The lift frame of a transport robot is guided by two vertical rail carriages but must be free to pitch a few degrees. This part sits on a carriage and forms the pivot. The carriage's face is 44 mm wide and has four M5 threads, 6 mm deep, 36 mm apart along the rail and 32 mm across. The frame's lug has a dry lined bush, 25 mm in bore and 20 mm long, whose near end is 8.5 mm from the carriage's face. Up to 2 kN act across the pivot. At each end of the lift an 8 mm inductive sensor, 28 mm to the side of the pivot's axis, looks toward the lug from 1.5 mm behind the plane of the carriage's face, and must detect the part there. 400 a year.

Flange and journal are turned in one piece from 42CrMo4. The journal is induction hardened and ground to 24.96 mm, as a lined bush needs. A grinding wheel cannot reach into a sharp corner at the flange, and the bush begins only 0.5 mm from there. So the journal has a relief groove at the flange, 2 mm wide and 0.3 mm deep, with corners of 0.2 mm radius, in which the wheel runs out. The groove takes 1.5 mm of the bush's length; the rest bears 2 kN at less than 5 MPa, which is little for a lined bush.

The sensor sets the flange's size. It looks past the 44 mm carriage at a spot between 24 and 32 mm from the axis, so a 64 mm flange overhangs the carriage and just covers it.

The flange is 8 mm thick and leaves half a millimetre to the lug. Its counterbores are 5.2 mm deep, so that the M5 heads lie below its face; M5 × 8 screws then reach 5.2 mm into the carriage's 6 mm threads.

The journal ends 29 mm from the carriage, past the whole bush. With 2 kN at 10.5 mm from the flange it bends by 21 N m, or 15 MPa in the groove.

The part in build123d (millimetres):

```python
"""Guide trunnion."""

from build123d import *

def corners_of(dx, dy, about=(0, 0)):
    return [(about[0] + i * dx / 2, about[1] + j * dy / 2) for i in (-1, 1) for j in (-1, 1)]


UP = (Align.CENTER, Align.CENTER, Align.MIN)
CUT = Mode.SUBTRACT
CLEAR = {3: 3.4, 4: 4.5, 5: 5.5, 6: 6.6, 8: 9.0, 10: 11.0}  # ISO 273 medium
LEAD_IN = 0.5
THICK = 20
PLAY = 1
PIN_D = 25
PIN_FIT = 0.04
GUIDE_HOLES = (36, 32)
TRUNNION_D = 64
TRUNNION_T = 8
RELIEF_W, RELIEF, RELIEF_R = 2, 0.3, 0.2  # the groove at the flange, in which the grinding wheel runs out


def rod(d, z0, z1, at=((0, 0),), mode=Mode.ADD):
    """Round stock, or a hole, along z at each point."""
    with Locations(*[(x, y, z0) for x, y in at]):
        Cylinder(d / 2, z1 - z0, align=UP, mode=mode)


def outline(points, radius=0):
    """A closed outline through (x, y) or (x, y, corner radius)."""
    with BuildSketch() as shape:
        with BuildLine():
            Polyline(*[p[:2] for p in points], close=True)
        make_face()
        for p in points:
            if r := (p[2] if len(p) > 2 else radius):
                fillet(shape.vertices().sort_by_distance((p[0], p[1], 0))[0], r)
    face = shape.sketch.face()
    return face if face.normal_at().Z > 0 else -face


def section(points):
    """A half section (radius, z), to be revolved about z."""
    return Plane.XZ * outline(points)


SHANK_R = (PIN_D - PIN_FIT) / 2
TRUNNION_TIP, TRUNNION_SINK = TRUNNION_T + PLAY + THICK, 5.2
TRUNNION_HOLES = corners_of(*GUIDE_HOLES)

with BuildPart() as trunnion:
    revolve(section([(0, 0), (TRUNNION_D / 2 - LEAD_IN, 0), (TRUNNION_D / 2, LEAD_IN), (TRUNNION_D / 2, TRUNNION_T - LEAD_IN), (TRUNNION_D / 2 - LEAD_IN, TRUNNION_T),
                     (SHANK_R - RELIEF, TRUNNION_T, RELIEF_R), (SHANK_R - RELIEF, TRUNNION_T + RELIEF_W, RELIEF_R), (SHANK_R, TRUNNION_T + RELIEF_W),
                     (SHANK_R, TRUNNION_TIP - 1), (SHANK_R - 1, TRUNNION_TIP), (0, TRUNNION_TIP)]), Axis.Z)
    rod(CLEAR[5], 0, TRUNNION_T, TRUNNION_HOLES, CUT)
    rod(9, TRUNNION_T - TRUNNION_SINK, TRUNNION_T, TRUNNION_HOLES, CUT)

result = trunnion.part
```
